The last gear of a small robot's drive must also carry the wheel. Heights in mm from the gear's inner face, outward along the axle.

- Driven at 2:1 by an acetal pinion: 16 teeth, module 0.5, 20 degrees, shift +0.1, axis 12 away, heights -0.3 to 2.45.
- Runs in a 5.6 hole in the housing wall, heights 2.6 to 4.0.
- Takes push-on hobby wheels: 5.4 round, flats 3.6 apart. The hub's face is at 5.6, and its socket is 7.9 deep.
- Must be fixed to a steel core, 2 across, that comes from the inner side and joins it to the shaft's other half. The core ends at height 8.6; its last 4 are 1.7 across and knurled.
- Another gear turns on the core up to -0.15.
- Torque 0.09 N m; up to 7 N at the tyre's middle, height 23.1; up to 225 rpm.
- 10,000 a year, indoor use.

Gear and wheel shaft are one nylon moulding, so the 0.09 N m passes to the wheel without a joint. Nylon also runs well against the acetal pinion.

The gear has 32 teeth and is 2.25 mm thick. The tooth load is 90 / 8 = 11 N, or about 27 MPa at the roots with a form factor of 0.37.

A low collar stops 0.15 mm short of the wall and takes the end thrust. Beyond it the 5.4 mm journal runs through the hole, then the flats start at the hub's face and run 7.4 mm to the tip. Slides in the mould form this length, so it has no draft: a tapered journal would bear on one edge.

The core presses into a stepped seat, 1.98 mm and then 1.68 mm across. A wider relief at the mouth guides it in. The core passes the wall and ends inside the wheel's hub, so steel backs the nylon where the overhung wheel bends it most.

The part in CadQuery (millimetres):

```python
"""Output gear. z runs outward along the axle; the gear's inner face, from which the brief counts its heights, lies at z = 5.4."""

import math
import cadquery as cq

SIDES = (-1, 1)  # left, right
GEARBOX_W = 18.8
FLOOR_WALL = 1.4
CORE_DRAFT = 0.6
ROOM_Z = GEARBOX_W / 2 - FLOOR_WALL
PIN_D = 2
CORE_L = 28
CORE_GRIP = 7
END_PLAY = 0.15
LEAD_IN = 0.3
PIN_PRESS = 0.02
CORE_RELIEF_D = 2.3
CORE_END_D, CORE_KNURL_L, CORE_STEP_L = 1.7, 4, 0.4  # the knurl's crests rise to 1.95, and pass the second gear's bore untouched
MODULE, PRESSURE_ANGLE, BACKLASH = 0.5, 20, 0.1
SLOW_WHEEL = 32
SLOW_SHIFT = 0.1
OUTPUT_Z = 5.4
OUTPUT_FACE = 2.25
ADDENDUM, WHEEL_ADDENDUM, TIP_CLEARANCE = 1, 1.1, 0.25  # in modules; the longer wheel teeth keep contact when the bores' play opens the mesh
SHAFT_D, SHAFT_FLATS, SHAFT_TIP_Z, SHAFT_SHOULDER_Z = 5.4, 3.6, 18.4, 11
COLLAR_D = 7


def polar(r, angle):
    return r * math.cos(math.radians(angle)), r * math.sin(math.radians(angle))


def slope(angle):
    return math.tan(math.radians(angle))


def tooth_half_angle(teeth, shift, r):
    """Half the angle, in radians, that an involute tooth takes at radius r."""
    alpha = math.radians(PRESSURE_ANGLE)
    pitch_r = MODULE * teeth / 2
    thickness = MODULE * (math.pi / 2 + 2 * shift * math.tan(alpha)) - BACKLASH / 2
    local = math.acos(min(pitch_r * math.cos(alpha) / r, 1))
    return thickness / (2 * pitch_r) + math.tan(alpha) - alpha - math.tan(local) + local


def wheel_outline(teeth, shift, z):
    """Involute teeth of a wheel, with a tooth on +x."""
    pitch_r = MODULE * teeth / 2
    root_r, tip_r = pitch_r + MODULE * (shift - ADDENDUM), pitch_r + MODULE * (shift + WHEEL_ADDENDUM)  # a round root lies below root_r
    foot_r = max(root_r, pitch_r * math.cos(math.radians(PRESSURE_ANGLE)))
    step = 360 / teeth

    def flank(r, side, at):
        return polar(r, at + side * math.degrees(tooth_half_angle(teeth, shift, r)))

    outline = cq.Workplane("XY", origin=(0, 0, z)).moveTo(*flank(root_r, -1, 0))
    for k in range(teeth):
        middle = step * k
        if foot_r > root_r:
            outline = outline.lineTo(*flank(foot_r, -1, middle))
        outline = (
            outline.threePointArc(flank((foot_r + tip_r) / 2, -1, middle), flank(tip_r, -1, middle))
            .lineTo(*flank(tip_r, 1, middle))
            .threePointArc(flank((foot_r + tip_r) / 2, 1, middle), flank(foot_r, 1, middle))
        )
        if foot_r > root_r:
            outline = outline.lineTo(*flank(root_r, 1, middle))
        outline = outline.threePointArc(polar(root_r - MODULE * TIP_CLEARANCE, middle + step / 2), flank(root_r, -1, middle + step))
    return outline.close()


def shaft_end(inner_z):
    """Collar, journal and flatted end along +z; inner_z is the collar's inner face."""
    journal = cq.Workplane("XY", origin=(0, 0, inner_z)).circle(SHAFT_D / 2).extrude(SHAFT_TIP_Z - inner_z)
    collar = cq.Workplane("XY", origin=(0, 0, inner_z)).circle(COLLAR_D / 2).extrude(ROOM_Z - END_PLAY - inner_z)
    flats = (
        cq.Workplane("XY", origin=(0, 0, SHAFT_SHOULDER_Z))
        .pushPoints([(0, side * (SHAFT_FLATS + SHAFT_D) / 2) for side in SIDES])
        .rect(SHAFT_D, SHAFT_D)
        .extrude(SHAFT_TIP_Z)
    )
    return journal.union(collar).cut(flats).faces(">Z").edges().chamfer(LEAD_IN)


def core_seat(mouth_z):
    """The stepped press seat of the output core, behind a relief and a lead-in."""
    grip_z, knurl_z = CORE_L / 2 - CORE_GRIP, CORE_L / 2 - CORE_KNURL_L
    grip_r, knurl_r, relief_r = (PIN_D - PIN_PRESS) / 2, (CORE_END_D - PIN_PRESS) / 2, CORE_RELIEF_D / 2
    return (
        cq.Workplane("XZ")
        .polyline([
            (0, mouth_z), (relief_r + (grip_z - mouth_z) * slope(CORE_DRAFT), mouth_z), (relief_r, grip_z - LEAD_IN), (grip_r, grip_z),
            (grip_r, knurl_z - CORE_STEP_L), (knurl_r, knurl_z), (knurl_r, CORE_L / 2), (0, CORE_L / 2),
        ])
        .close()
        .revolve(360, (0, 0, 0), (0, 1, 0))
    )


gear = (
    wheel_outline(SLOW_WHEEL, -SLOW_SHIFT, OUTPUT_Z)
    .extrude(OUTPUT_FACE)
    .union(shaft_end(OUTPUT_Z + OUTPUT_FACE))
    .cut(core_seat(OUTPUT_Z))
)

result = gear
```
